This body carries a 5 h6 carbide shank (4.992 to 5.000 mm) in an SK40 spindle, gripping it by heat shrinking at 340 °C and releasing it below 400 °C; 1,000 are needed a year. From the gauge plane, the ISO 7388-1 taper runs back 68.4 mm to an M16 pull stud with a 17 mm pilot, the flange, with a 10 × 4.6 mm data chip, lies 3.2 to 19.1 mm forward, and the tip is at 200 mm. Coolant at 80 bar enters through the stud or two flange ports at 27 mm radius, each shut by an M4 × 12 dog point screw; 1/8 in copper balls close any cross hole. M6 screws trim the balance. The tip may be 12.5 mm across, 21 mm at 75 mm behind it. It may deflect 0.1 mm under 300 N sideways, the grip must hold 3 N m, and the drawbar pulls 12 kN.

Repeated heating to almost 400 °C rules out steels tempered low, so I use H13, hardened after machining. The body is turned from bar, because 1,000 a year does not pay for forging dies.

A slim cone all the way to the flange would bend too far. I keep the nose to 80 mm, growing at 3° a side from 11 to 19.4 mm, and stand it on a base that is 46.5 mm at the flange. Together they deflect about 0.09 mm.

The bore is honed to 4.988 mm over 15 mm. The smallest shank then has at least 3 µm of interference and holds about 4 N m. The largest enters with 7 µm of clearance, and comes free at about 390 °C, which needs a trial.

A 6 mm passage feeds the cutter. The flange inlets slant inwards at 40° to a 3 mm cross drilling, since straight M4 holes would break into the gripper groove. The cross drilling's ends are reamed to 3.1 mm, so the balls press in tight.

The model, in CadQuery:

```python
"""Body."""

from math import cos, radians, sin, sqrt, tan
import cadquery as cq

GAUGE_D, TAPER, TAIL, TAIL_ROUND = 44.45, 7 / 24, -68.4, 0.8
NECK_D, NECK_START, NECK_FILLET = 43.5, 1.2, 1
FLANGE_D, FLANGE_BACK, FLANGE_FRONT, FLANGE_ROUND = 63.55, 3.2, 19.1, 0.6
GROOVE_Z, GROOVE_FLANK, GROOVE_APEX_D, ROOT_D, ROOT_W = 11.1, 30, 51.3, 56.25, 3.75
SLOT_W, SLOT_FILLET, SLOT_END = 16.1, 0.5, 30
SLOT_CHAMFER, SLOT_BREAK = 0.8, 0.5  # on the flange's rim; on its faces and the groove's root
SLOT_FLOORS = {0: 22.8, 180: 25}
NOTCH = 18.5  # orientation notch, from both centre planes
CHIP_D, CHIP_DEPTH = 10, 4.6  # data chip pocket in the shallow slot
PILOT_D, PILOT_MOUTH_D, LEAD_IN = 17, 19, 30
PILOT_DEPTH = 9
STUD_M, STUD_PITCH, STUD_TAPPED, STUD_DRILLED = 16, 2, 33, 43  # tapped depths count full thread
BASE_D, BASE_END, BASE_FILLET, SLOPE = 46.5, 103.5, 0.8, 3
COLLAR_D, COLLAR_START, COLLAR_END, COLLAR_ROUND = 36, 104.5, 113, 0.8
SHOULDER_ANGLE, NOSE_FILLET = 40, 2
TIP, TIP_D, TIP_ROUND = 200, 11, 0.5
SHANK_D, SHRINK, BORE_L, BORE_MOUTH_D = 5, 0.012, 15, 5.8
BORE_D = SHANK_D - SHRINK
PASSAGE_D = 6
INLET_ANGLES, INLET_R = (110, 290), 27
INLET_SLANT, INLET_M, INLET_PITCH, INLET_TAPPED = 40, 4, 0.7, 12
SCREW_L = 12
SCREW_SUNK = 2.4
DOG_D = 2.5
CROSS_D, SEAT_D, SEAT_DEPTH, SEAT_MOUTH_D, SEAT_MOUTH_DEPTH = 3, 3.1, 2.3, 3.5, 0.4
BALANCE_D, BALANCE_ANGLES = 3.5, (56, 70, 84, 126)
BALANCE_DEPTHS = (11, 7, 10.5, 4.5)  # they offset notch, pocket and unequal slots
TRIM_ANGLES, TRIM_Z, TRIM_M, TRIM_PITCH = (0, 90, 180, 270), 108.7, 6, 1
TRIM_TAPPED, TRIM_DRILLED = 7, 10.5
WAVES, WAVE_Z, WAVE_SWING, WAVE_CREST, WAVE_SECTION_R, WAVE_DEPTH = 9, 94.5, 2.5, 3, 0.75, 0.2
DRILL_POINT = 118


def taper_r(z):
    return (GAUGE_D + z * TAPER) / 2


def base_r(z):
    return BASE_D / 2 - (z - FLANGE_FRONT) * tan(radians(SLOPE))


def nose_r(z):
    return TIP_D / 2 + (TIP - z) * tan(radians(SLOPE))


def lead_in(mouth_d, d):
    """Length of the entry chamfer of a bore."""
    return (mouth_d - d) / 2 / tan(radians(LEAD_IN))


def point_length(d):
    """Length of a drill's point."""
    return d / 2 / tan(radians(DRILL_POINT / 2))


NOSE_ROOT = COLLAR_END + (COLLAR_D / 2 - nose_r(COLLAR_END)) / (1 / tan(radians(SHOULDER_ANGLE)) - tan(radians(SLOPE)))
GROOVE_W = (FLANGE_D - GROOVE_APEX_D) * tan(radians(GROOVE_FLANK))
FLANK_FOOT_D = GROOVE_APEX_D + ROOT_W / tan(radians(GROOVE_FLANK))
SLOT_EDGE = sqrt(FLANGE_D ** 2 - SLOT_W ** 2) / 2
ROOT_EDGE = sqrt(ROOT_D ** 2 - SLOT_W ** 2) / 2
INLET_DRILLED = SCREW_SUNK + SCREW_L - point_length(INLET_M - INLET_PITCH - DOG_D)
PASSAGE_START = TAIL + STUD_DRILLED + point_length(STUD_M - STUD_PITCH - PASSAGE_D)
PASSAGE_END = TIP - BORE_L - point_length(PASSAGE_D - BORE_D)
OUTLINE = [
    (0, TAIL, 0),
    (taper_r(TAIL), TAIL, TAIL_ROUND),
    (GAUGE_D / 2, 0, 0),
    (NECK_D / 2, NECK_START, NECK_FILLET),
    (NECK_D / 2, FLANGE_BACK, NECK_FILLET),
    (FLANGE_D / 2, FLANGE_BACK, FLANGE_ROUND),
    (FLANGE_D / 2, FLANGE_FRONT, FLANGE_ROUND),
    (BASE_D / 2, FLANGE_FRONT, BASE_FILLET),
    (base_r(BASE_END), BASE_END, 0),
    (COLLAR_D / 2, COLLAR_START, COLLAR_ROUND),
    (COLLAR_D / 2, COLLAR_END, COLLAR_ROUND),
    (nose_r(NOSE_ROOT), NOSE_ROOT, NOSE_FILLET),
    (TIP_D / 2, TIP, TIP_ROUND),
    (0, TIP, 0)]


def radial(angle, r, z):
    """Place on the body whose z points away from the axis."""
    return cq.Location((0, 0, 0), (0, 0, 1), angle) * cq.Location((r, 0, z), (0, 1, 0), 90)


def inlet(angle):
    """Mouth of a coolant inlet, z pointing out of it."""
    return (cq.Location((0, 0, 0), (0, 0, 1), angle)
            * cq.Location((INLET_R, 0, FLANGE_BACK), (0, 1, 0), 180 - INLET_SLANT))


def wave(angle):
    """Centre of the wavy groove's round section."""
    z = WAVE_Z + WAVE_SWING * cos(radians(WAVES * (angle - WAVE_CREST)))
    r = base_r(z) + WAVE_SECTION_R - WAVE_DEPTH
    return cq.Vector(r * cos(radians(angle)), r * sin(radians(angle)), z)


def one_wave():
    """Room of the wavy groove from one crest to the next."""
    sections = []
    for angle in range(WAVE_CREST, WAVE_CREST + 360 // WAVES + 1, 2):
        along = wave(angle + 0.1) - wave(angle - 0.1)
        out = cq.Vector(cos(radians(angle)), sin(radians(angle)), 0)
        plane = cq.Plane(origin=wave(angle), xDir=along.cross(out).cross(along), normal=along)
        sections.append(cq.Workplane(plane).circle(WAVE_SECTION_R).val())
    return cq.Solid.makeLoft(sections)


def drilled(d, depth, mouth_d=None, mouth_depth=None):
    """Room of a drilled hole along -z, with a tapped or reamed mouth if given."""
    room = (
        cq.Workplane("XZ")
        .polyline([(0, -depth - point_length(d)), (d / 2, -depth), (d / 2, depth), (0, depth)])
        .close()
        .revolve(360, (0, 0, 0), (0, 1, 0))
    )
    if mouth_d:
        room = room.union(cq.Workplane("XY").circle(mouth_d / 2).extrude(mouth_depth, both=True))
    return room


# Taper, neck, flange, base, collar and nose
corners = [(r, z) for r, z, _ in OUTLINE]
outline = cq.Sketch().polygon(corners + corners[:1])
for r, z, radius in OUTLINE:
    if radius:
        outline = outline.vertices(cq.selectors.NearestToPointSelector((r, z, 0))).fillet(radius).reset()
# Gripper groove
side = [(ROOT_D / 2, ROOT_W / 2), (FLANK_FOOT_D / 2, ROOT_W / 2), (FLANGE_D / 2, GROOVE_W / 2)]
groove = [(r, GROOVE_Z - w) for r, w in side] + [(r, GROOVE_Z + w) for r, w in side[::-1]]
outline = outline.polygon(groove + groove[:1], mode="s")
body = cq.Workplane("XZ").placeSketch(outline).revolve(360, (0, 0, 0), (0, 1, 0))

# Stud seat, central passage and clamping bore
core_d = STUD_M - STUD_PITCH
steps = [
    (0, TAIL), (PILOT_MOUTH_D, TAIL), (PILOT_D, TAIL + lead_in(PILOT_MOUTH_D, PILOT_D)),
    (PILOT_D, TAIL + PILOT_DEPTH), (STUD_M, TAIL + PILOT_DEPTH + lead_in(PILOT_D, STUD_M)),
    (STUD_M, TAIL + STUD_TAPPED), (core_d, TAIL + STUD_TAPPED), (core_d, TAIL + STUD_DRILLED),
    (PASSAGE_D, PASSAGE_START), (PASSAGE_D, PASSAGE_END), (BORE_D, TIP - BORE_L),
    (BORE_D, TIP - lead_in(BORE_MOUTH_D, BORE_D)), (BORE_MOUTH_D, TIP), (0, TIP)]
body = body.cut(
    cq.Workplane("XZ")
    .polyline([(d / 2, z) for d, z in steps])
    .close()
    .revolve(360, (0, 0, 0), (0, 1, 0))
)

# Drive slots with chamfered edges; the deep one runs out on the base
for angle, floor in SLOT_FLOORS.items():
    side = [(floor, SLOT_W / 2), (SLOT_EDGE - SLOT_CHAMFER, SLOT_W / 2),
            (SLOT_EDGE + 2 * SLOT_CHAMFER, SLOT_W / 2 + 3 * SLOT_CHAMFER)]
    slot = (
        cq.Workplane("XY")
        .polyline([(x, -y) for x, y in side] + side[::-1])
        .close()
        .extrude(SLOT_END)
        .faces("<X")
        .edges("|Z")
        .fillet(SLOT_FILLET)
    )
    face_breaks = [
        cq.Workplane("YZ", origin=(floor, 0, z))
        .polygon(4, SLOT_W + 2 * SLOT_BREAK)
        .extrude(FLANGE_D / 2 - floor)
        for z in (FLANGE_BACK, FLANGE_FRONT)
    ]
    root_breaks = (
        cq.Workplane("XY", origin=(0, 0, GROOVE_Z))
        .pushPoints([(ROOT_EDGE, -SLOT_W / 2), (ROOT_EDGE, SLOT_W / 2)])
        .polygon(4, 2 * SLOT_BREAK)
        .extrude(ROOT_W / 2, both=True)
    )
    for room in (slot, *face_breaks, root_breaks):
        body = body.cut(room.rotate((0, 0, 0), (0, 0, 1), angle))

# Orientation notch and chip pocket
body = body.cut(
    cq.Workplane("XY")
    .box(NOTCH, NOTCH, SLOT_END, centered=False)
    .edges("|Z")
    .fillet(SLOT_FILLET)
    .translate((-2 * NOTCH, -2 * NOTCH, 0))
)
chip = cq.Workplane("XY").circle(CHIP_D / 2).extrude(-CHIP_DEPTH)
body = body.cut(cq.Workplane(obj=chip.val().moved(radial(180, SLOT_FLOORS[180], GROOVE_Z))))

# Cross drilling with its ball seats and their lead-ins, and the slanted inlets that meet it
cross = (
    cq.Workplane("XY")
    .circle(CROSS_D / 2)
    .extrude(-ROOT_D / 2)
    .union(cq.Workplane("XY").circle(SEAT_D / 2).extrude(-SEAT_DEPTH))
    .union(drilled(SEAT_MOUTH_D, SEAT_MOUTH_DEPTH))
)
for angle in INLET_ANGLES:
    body = body.cut(cq.Workplane(obj=cross.val().moved(radial(angle, ROOT_D / 2, GROOVE_Z))))
slanted = drilled(INLET_M - INLET_PITCH, INLET_DRILLED, INLET_M, INLET_TAPPED)
for angle in INLET_ANGLES:
    body = body.cut(cq.Workplane(obj=slanted.val().moved(inlet(angle))))

# Balancing holes and trim threads
for angle, depth in zip(BALANCE_ANGLES, BALANCE_DEPTHS):
    balance = drilled(BALANCE_D, depth)
    body = body.cut(cq.Workplane(obj=balance.val().moved(radial(angle, ROOT_D / 2, GROOVE_Z))))
trim = drilled(TRIM_M - TRIM_PITCH, TRIM_DRILLED, TRIM_M, TRIM_TAPPED)
for angle in TRIM_ANGLES:
    body = body.cut(cq.Workplane(obj=trim.val().moved(radial(angle, COLLAR_D / 2, TRIM_Z))))

# Wavy groove
room = one_wave()
waves = [room.moved(cq.Location((0, 0, 0), (0, 0, 1), i * 360 / WAVES)) for i in range(WAVES)]
body = body.cut(cq.Workplane("XY").newObject(waves))

result = body
```
